Design the fixed top of a centrifuge's housing, under the lid. Datum: the middle of the width (x), the housing's front (y), your top face (z).

- Side walls: 622 apart. Rear panel: inner face at y 573, with M5 screws at z -18 and x -280, -170, -76, -56, 232, 252; those at ±301 go on into wall lugs.
- Front panel: slopes at 45°, inner face on z = y - 111.8; a seal needs 0.8 between you. M4 screws cross its inner face squarely at y 94.0, x -280, -72, 280.
- Bowl: radius 182 about (88, 362), open to above.
- Lid's strike: 4 x 20, dips through at (88, 138).
- Gas spring: passes x 281.5 to 298, y 513 to 546.
- Lock below: M5 at (50, 133) and (112, 133); pushes up with 4 kN if the rotor fails.
- Cast cover: M4 at x -299.5 and -144.5, y 190 and 490.

Show the direction of rotation. Spills and ethanol occur. 800 a year.

One folded sheet can meet both panels, so the deck is 2 mm DC01 steel, laser-cut, bent and powder coated. It is 621 mm wide, which leaves 0.5 mm at each wall. A flange at the back lies against the rear panel. The front lip bends down at 45 degrees and gives the seal a flat about 34 mm wide.

Screws come from outside, so lip and flange have 5.4 and 6.4 mm holes for pressed-in nuts. Of these, only the holes at ±301 are plain, 5.5 mm, since those screws go on into the lugs.

The opening is 364 mm across, flush with the bowl's wall. The strike's slot is 13 x 25 mm and the spring's 19 x 52 mm, with round corners. The cover's holes are 4.8 mm, because a casting's inserts scatter. About 29 mm of sheet remains between strike slot and bowl opening. The lock pushes up on the sheet round the strike's slot, and that needs a test. The arrow is engraved 0.3 mm deep, so it cannot peel off. Its line is 1 mm wide, because some 0.08 mm of powder settles on each flank. That would close over half of a 0.3 mm line, but leaves 0.84 mm of this one open.

The part in CadQuery (millimetres):

```python
"""Deck. Here z counts from the bench, so the top face is at z 316."""

from math import sqrt
import cadquery as cq

RIGHT = (1, 0, 0)
WIDTH = 630
DEPTH = 575
PLATE = 4
SHEET = 2
SEAM = 0.5
WALL_X = WIDTH / 2 - PLATE
PANEL_W = 2 * (WALL_X - SEAM)
CREASE_Z = 207
DECK_Z = 316
SLOPE = cq.Plane(origin=(0, 0, CREASE_Z), xDir=RIGHT, normal=(0, -1, 1))
FRONT_SCREWS = [(x, 131) for x in (-280, -72, 280)]
LAP_GAP = 0.8
CLINCH_HOLE = {4: 5.4, 5: 6.4}
CX, CY = 88, 362
BOWL_R = 182
ARROW = [(-19, -3), (7, -3), (7, -8), (19, 0), (7, 8), (7, 3), (-19, 3)]  # sense of rotation
LID_Z = 322
LID_W = 441
COVER_X = (-WALL_X + 1.5, CX - LID_W / 2 - 2)
COVER_SCREWS = [(x, y) for x in (COVER_X[0] + 10, COVER_X[1] - 10) for y in (190, 490)]
HINGE_Z = LID_Z - 4
HINGE_HOLE = 20
HINGES = (CX - 154, CX + 154)
HINGE_SCREWS = [x + side for x in HINGES for side in (-10, 10)]
REAR_SCREWS, REAR_SCREW_Z = (-280, -170), HINGE_Z - HINGE_HOLE
WALL_LUG = (20, 24, 5)
WALL_LUGS = [side * (WALL_X - WALL_LUG[0] / 2) for side in (-1, 1)]
STRUT_X = WALL_X - 22
STRUT_TOP = (521, 309)
STRIKE_Y = 138
STRIKE_W = 20
LOCK_SCREWS = [(CX - 38, 133), (CX + 24, 133)]
MID = SHEET / 2

# Section of the folded sheet: outer face from front to rear, then back along the inner face
FRONT_Y = 290 - CREASE_Z + (3 * MID + LAP_GAP) * sqrt(2)
END = MID / sqrt(2)
DECK_FOLD = [
    (FRONT_Y - END, 290 + END),
    (DECK_Z - CREASE_Z + (2 * MID + LAP_GAP) * sqrt(2), DECK_Z),
    (DEPTH - SHEET, DECK_Z),
    (DEPTH - SHEET, 287),
    (DEPTH - 2 * SHEET, 287),
    (DEPTH - 2 * SHEET, DECK_Z - SHEET),
    (DECK_Z - SHEET - CREASE_Z + (4 * MID + LAP_GAP) * sqrt(2), DECK_Z - SHEET),
    (FRONT_Y + END, 290 - END),
]

deck = (
    cq.Workplane("YZ", origin=(-PANEL_W / 2, 0, 0))
    .polyline(DECK_FOLD)
    .close()
    .extrude(PANEL_W)
    .edges("|X")
    .edges(">>Z[-2]")
    .fillet(SHEET)
    .edges("|X")
    .edges(">Z")
    .fillet(2 * SHEET)
)

# Openings in the top
bowl = cq.Workplane("XY", origin=(CX, CY, DECK_Z)).circle(BOWL_R).extrude(-SHEET)
deck = deck.cut(bowl)
for x, y, width, length, radius in (
    (CX, STRIKE_Y, 13, STRIKE_W + 5, 2),
    (STRUT_X, STRUT_TOP[0] + 2, 19, 52, 7),
):
    opening = (
        cq.Workplane("XY", origin=(x, y, DECK_Z))
        .rect(width, length)
        .extrude(-SHEET)
        .edges("|Z")
        .fillet(radius)
    )
    deck = deck.cut(opening)

lock_holes = (
    cq.Workplane("XY", origin=(0, 0, DECK_Z))
    .pushPoints(LOCK_SCREWS)
    .circle(5.5 / 2)
    .extrude(-SHEET)
)
# ISO 273 coarse, for the casting's scatter
cover_holes = (
    cq.Workplane("XY", origin=(0, 0, DECK_Z))
    .pushPoints(COVER_SCREWS)
    .circle(4.8 / 2)
    .extrude(-SHEET)
)
deck = deck.cut(lock_holes).cut(cover_holes)

# Engraved outline of the arrow, 1 mm wide so that the powder coat leaves it open
arrow, core = [
    cq.Workplane("XY", origin=(CX, CY, DECK_Z))
    .transformed(rotate=(0, 0, 31))
    .center(0, -217)
    .polyline(ARROW)
    .close()
    .offset2D(d, "intersection")
    .extrude(-0.3)
    for d in (0.5, -0.5)
]
deck = deck.cut(arrow.cut(core))

# Screw holes in the front slope and the rear flange
front_holes = (
    cq.Workplane(SLOPE)
    .pushPoints(FRONT_SCREWS)
    .circle(CLINCH_HOLE[4] / 2)
    .extrude(-3 * SHEET)
)
rear_holes = (
    cq.Workplane("XZ", origin=(0, DEPTH, 0))
    .pushPoints([(x, REAR_SCREW_Z) for x in (*HINGE_SCREWS, *REAR_SCREWS)])
    .circle(CLINCH_HOLE[5] / 2)
    .extrude(2 * SHEET)
)
lug_holes = (
    cq.Workplane("XZ", origin=(0, DEPTH, 0))
    .pushPoints([(x, REAR_SCREW_Z) for x in WALL_LUGS])
    .circle(5.5 / 2)
    .extrude(2 * SHEET)
)
deck = deck.cut(front_holes).cut(rear_holes).cut(lug_holes)

result = deck
```
